A conveyor belt returns round a 54 mm wide drum at the end of its beam. Design the fixed axle on which that drum turns.

Take the drum's middle as datum. Two 6204 bearings (20 x 47 x 14) sit flush with the drum's ends, so they fill 13 to 27 on either side. Two plates hold the axle, with facing sides 30 from the datum; each is 10 thick and has a 9 mm hole on the axis. The plates slide along the beam to tension the belt, so the axle must come and go with them and hold them at their spacing.

The belt pulls with up to 1.8 kN across the axle. The axle itself does not turn. There is wood dust about. Number needed: 40 a year.

The axle is also the spacer between the plates, so its length is their gap, 60 mm. An M8 screw through each plate clamps it end-on. The threads are 17 deep, which takes a 25 mm screw after 10 mm of plate.

I turn it from C45. The middle is a collar 26 across and 26 long, so each inner ring has a shoulder at exactly 13 from the middle, and the collar is low enough to stay off the outer ring. The journals are 20.012, a light press fit. They run on to 30, which keeps the drum's ends 3 clear of the plates.

Each bearing carries 900 N, 10 mm from a plate: 9 N m. With the thread's hole taken off, a 20 mm section sees about 12 MPa. The bearing sets the diameter, not the load.

The part in FreeCAD (millimetres):

```python
"""Idler axle."""

import FreeCAD as App
import Part
from FreeCAD import Vector

UP = (0, 0, 1)
DOWN = (0, 0, -1)
CENTRE = [(0, 0)]
PITCH = {3: 0.5, 4: 0.7, 5: 0.8, 6: 1, 8: 1.25, 10: 1.5, 12: 1.75, 14: 2, 16: 2, 20: 2.5}
TAP_DRILL = {3: 2.5, 4: 3.3, 5: 4.2, 6: 5, 8: 6.8, 10: 8.5, 12: 10.2, 14: 12, 16: 14, 20: 17.5}
AXLE_TAP = 17
BEARING_GRIP = 0.012
CONVEYOR_TUBE = (60, 180, 6)
DRUM_W = 54
BEARING_DRUM = (20, 47, 14)


def spots(way, level, points):
    """Frames on the face that looks along way; points give the other two coordinates in the order x, y, z."""
    axis = [abs(c) for c in way].index(1)
    return [(Vector(*p[:axis], level, *p[axis:]), Vector(*way)) for p in points]


def holes(shape, frames, d, depth):
    for point, way in frames:
        shape = shape.cut(Part.makeCylinder(d / 2, depth, point, way * -1))
    return shape


def blind_threads(shape, frames, m, depth):
    shape = holes(shape, frames, m, depth)
    return holes(shape, frames, TAP_DRILL[m], depth + 3 * PITCH[m])


def turned(profile):
    """Revolves (radius, z) points about z."""
    points = [Vector(a, 0, z) for a, z in profile]
    face = Part.Face(Part.makePolygon(points + points[:1]))
    return face.revolve(Vector(0, 0, 0), Vector(0, 0, 1), 360)


r, half, shoulder = (BEARING_DRUM[0] + BEARING_GRIP) / 2, CONVEYOR_TUBE[0] / 2, DRUM_W / 2 - BEARING_DRUM[2]
side = [(BEARING_DRUM[0] / 2 + 3, shoulder), (r, shoulder), (r, half - 1), (r - 1, half), (0, half)]
p = turned(side + [(a, -z) for a, z in side[::-1]])
p = blind_threads(p, spots(UP, half, CENTRE) + spots(DOWN, -half, CENTRE), 8, AXLE_TAP)

result = p
Part.show(result)
```
